- Carries the stepper motor of a belt drive, and lets it shift to tension the belt.
- Datum: motor axis, y along the belt.
- Motor, sitting on top with its shaft down: NEMA 34, 86 mm square, flange 10 mm thick with 5.5 mm holes on a 69.6 mm square, pilot 73 mm across and 2 mm high. It weighs 3.7 kg. Two plates in three are mounted on edge, with the shaft level and the belt running down from it; there the motor's weight pulls along y and slackens the belt while the post screws are loose.
- Below: four posts, 14 mm across, at (±55, ±28). M6 screws with 12 mm washers come down into them.
- The pulley's hub, 32 mm across, reaches 2 mm above the posts' tops.
- Belt tensioning: 3 mm each way along y.
- Belt pull: up to 534 N.
- Dusty workshop, steady vibration. 600 a year.

Belt tension is set by moving the motor, so the slots belong here and the posts stay fixed. Four slots, 6.6 mm wide with 6 mm between end centres, give 3 mm each way. They lie at x = ±55; the motor's side is at 43, so a 12 mm washer clears it by 6 mm and the screws can be tightened with the motor on. Where the plate is mounted on edge, the slots don't hold the motor up: it has to be levered up against its own 36 N and the belt's tension, and held there until the four screws are tight.

The pilot fits a bore of 73.1 mm that goes right through. This centres the motor and gives the pulley's hub room. The motor's four screws thread into the plate as M5, because nuts underneath would be out of reach once it stands on its posts.

At 130 x 90 mm the plate covers the posts and leaves 8 mm beside the bore. It is 8 mm thick, which gives a 16 mm screw 6 mm of thread below the flange. I mill it from 6061 flat bar in one set-up, so bore, threads and slots keep their places.

The model, in OpenSCAD:

```openscad
// Motor plate.

$fn = 192;
eps = 0.01;

CLEAR_M6 = 6.6;
LEAD_IN = 0.5;
REDUCER_W = 130;
ADJUST = 6;
MOTOR_PLATE_L = 90;
MOTOR_PLATE_T = 8;
NEMA34_HOLES = 69.6;
NEMA34_PILOT = 73;

function pair(half, middle = 0) = [middle - half, middle + half];
function grid(xs, ys) = [for (x = xs, y = ys) [x, y]];

POST_SPOTS = grid(pair(55), pair(28));
MOTOR_SCREWS = grid(pair(NEMA34_HOLES / 2), pair(NEMA34_HOLES / 2));

module holes(spots, d, depth) {
    for (spot = spots)
        translate([spot[0], spot[1], -eps])
            cylinder(d = d, h = depth + 2 * eps);
}

// A fitting bore with its lead-in.
module seat(d, depth) {
    holes([[0, 0]], d, depth);
    translate([0, 0, depth - LEAD_IN])
        cylinder(r1 = d / 2, r2 = d / 2 + LEAD_IN + eps, h = LEAD_IN + eps);
}

module slots(spots, d, t) {
    for (spot = spots)
        translate([spot[0], spot[1], -eps])
            linear_extrude(t + 2 * eps)
                hull()
                    for (y = pair(ADJUST / 2))
                        translate([0, y]) circle(d = d);
}

difference() {
    translate([-REDUCER_W / 2, -MOTOR_PLATE_L / 2, 0])
        cube([REDUCER_W, MOTOR_PLATE_L, MOTOR_PLATE_T]);
    seat(NEMA34_PILOT + 0.1, MOTOR_PLATE_T);  // NEMA 34
    holes(MOTOR_SCREWS, 5, MOTOR_PLATE_T);
    slots(POST_SPOTS, CLEAR_M6, MOTOR_PLATE_T);
}
```
